Every joint in the arm reads its motor's angle from a glass code disc, and this hub carries that disc on the motor shaft. Six joints an arm makes 6,000 a year.

Datum is the brake's rear face. The shaft is Ø16 and ends 2 mm above it. You can stop against the brake's hub, 3 mm below it, inside the brake's Ø21.6 bore. The disc is 40 mm inside, 49 mm outside and 1 mm thick, and its underside belongs at 5.3 mm.

A second disc, for the joint's output, lies in the same plane on its own hub. That hub is Ø36, starts at 3.5 mm and turns separately inside yours. The shaft runs at up to 3,030 rpm. The brake behind you is a wearing part, so the hub has to come off without harm to shaft or disc.

Both discs share one plane, so this hub has to reach round the other one. It becomes a shallow cup: a 2.5 mm web passes under the inner hub with 0.5 mm to spare, and the rim rises outside it with 0.7 mm of clearance.

The neck goes 3 mm down into the brake's bore and stops on the brake's hub. That gives 5 mm of length on the shaft without adding height. The web clears the brake's face by 0.5 mm.

An eccentric disc reads as an angle error, so bore and disc seat are turned in one chucking, from 6061. The disc is glued round a 1 mm high spigot, 0.025 mm under its bore in radius.

The hub itself sits on a weak retaining compound. Two M2.5 threads in the web take jacking screws, which push against the brake and lift the hub off squarely.

The model, in CadQuery:

```python
"""Motor disc hub."""

import cadquery as cq

BOND = 0.025  # off the radius of a bonded spigot
SHAFT_END_R = 8
DISC_Z = 5.3
MOTOR_DISC = (20, 24.5)
MOTOR_WEB_Z = 3
MOTOR_JACK_R = 14
CHAMFER = 0.3

MOTOR_HUB_PROFILE = [
    (SHAFT_END_R, -3 + CHAMFER),
    (SHAFT_END_R + CHAMFER, -3),
    (9.5, -3),
    (9.5, 0.5),
    (MOTOR_DISC[1], 0.5),
    (MOTOR_DISC[1], DISC_Z),
    (MOTOR_DISC[0] - BOND, DISC_Z),
    (MOTOR_DISC[0] - BOND, DISC_Z + 1 - CHAMFER),
    (MOTOR_DISC[0] - BOND - CHAMFER, DISC_Z + 1),
    (18.7, DISC_Z + 1),
    (18.7, MOTOR_WEB_Z),
    (SHAFT_END_R, MOTOR_WEB_Z),
]

hub = (
    cq.Workplane("XZ")
    .polyline(MOTOR_HUB_PROFILE)
    .close()
    .revolve(360, (0, 0, 0), (0, 1, 0))
    .copyWorkplane(cq.Workplane("XY", origin=(0, 0, MOTOR_WEB_Z)))
    .pushPoints([(MOTOR_JACK_R, 0), (-MOTOR_JACK_R, 0)])
    .hole(2.5, 4)
)

result = hub
```
